- Side plate at a front corner of a small walking robot. It carries the front leg's pivot and the anchor of a link. 20,000 a year.
- Datum: the plate's inner face; x forward from the deck's shoulder, z up from the deck's underside.
- The deck is 3 mm thick. Behind x = 0 it reaches 3 mm out past the datum face; ahead of x = 0 it ends flush with that face. The inside corner between the two has a 1.3 mm radius. The plate slides on from the front.
- Leg pivot at x 5.5, z -15; link anchor at x 0, z 14. Each takes a plastic bush with a pilot 5.1 mm across and 2.5 mm long, which must hold by itself until an M3 screw comes.
- An angle bracket on the inner face takes an M3 countersunk screw from outside, at x -6.5, z -8.5.
- The leg pushes up with 25 N, 11.7 mm outside the datum face.
- Dry use; children handle it.

The plate is flat with a few holes, so I rout it from 3 mm plywood, which takes the full 2.5 mm pilots. It is 32 mm wide and 41.5 mm high, with 2 mm corners for the hands.

A slot from the rear edge slides over the deck. It is 3.3 mm high for the 3 mm sheet and runs 2.7 mm past the deck's shoulder. The radius in the deck's inside corner fills the first 1.3 mm of that, and the slot's own 1.3 mm corner radii begin 0.1 mm further on, so the two never meet.

Beside the slot 13.3 mm of wood remains. If that neck alone took the leg's moment, 25 N × 10.2 mm on 20 mm³ would give 13 MPa. That is low for plywood along its face grain, but across it three-ply this thin can break at 10 MPa or less. So the plate must be cut with its face grain upright.

The two bush holes are 5 mm, a push fit on the 5.1 mm pilots. The bracket's hole is 3.2 mm, countersunk to 6.3 mm on the outside. Below the waist the plate tapers to 23 mm, and 3 mm of wood remains under the leg's hole.

The part in CadQuery (millimetres):

```python
"""Left front upright.

Its origin is the brief's datum. X is forward and Z outward; the mirror at the end leaves Y pointing down.
"""

import math
import cadquery as cq

PLY = 3
DECK_L = 127
DECK_TOP = 50
DECK_UNDER = DECK_TOP - PLY
CUTTER_R = 1.3  # inside corners keep the router's radius
UPRIGHT_TOP, UPRIGHT_WAIST, UPRIGHT_FOOT = 68, 43, 26.5
UPRIGHT_TAPER, UPRIGHT_R = 4.5, 2
FRONT_W = 32
FRONT_X = (DECK_L - FRONT_W) / 2
SLOT_W, SLOT_RUN = PLY + 0.3, 2.7  # halving slot, and how far it runs on past the deck's shoulder
M3_HOLE = 3.2
M3_SINK = 6.3
PIVOT_X, PIVOT_Z = 53, 32
ANCHOR = (FRONT_X, 61)
PILOT_HOLE = 5
BRACKET_HOLE = 8.5
FRONT_BRACKET_X = 41
FRONT_PIVOT = (PIVOT_X, PIVOT_Z)
middle = FRONT_X
width = FRONT_W
bolts = [FRONT_PIVOT, ANCHOR]
screw_x = FRONT_BRACKET_X

top, waist, foot = (z - DECK_UNDER for z in (UPRIGHT_TOP, UPRIGHT_WAIST, UPRIGHT_FOOT))
half = [(width / 2 - UPRIGHT_TAPER, foot), (width / 2, waist), (width / 2, top)]
inward = -math.copysign(1, middle)

# the halving slot slides over the deck
slot = (
    cq.Workplane("XY")
    .center(inward * width / 2, PLY / 2)
    .rect(width + 2 * SLOT_RUN, SLOT_W)
    .extrude(PLY)
    .edges("|Z")
    .fillet(CUTTER_R)
)

plate = (
    cq.Workplane("XY")
    .polyline(half + [(-x, y) for x, y in reversed(half)])
    .close()
    .extrude(PLY)
    .edges("|Z")
    .fillet(UPRIGHT_R)
    .cut(slot)
    .faces(">Z")
    .workplane(origin=(0, 0, PLY))
    .pushPoints([(x - middle, z - DECK_UNDER) for x, z in bolts])
    .hole(PILOT_HOLE)
    .faces(">Z")
    .workplane(origin=(0, 0, PLY))
    .pushPoints([(screw_x - middle, -BRACKET_HOLE)])
    .cskHole(M3_HOLE, M3_SINK, 90)
)

result = plate.mirror("XZ")
```
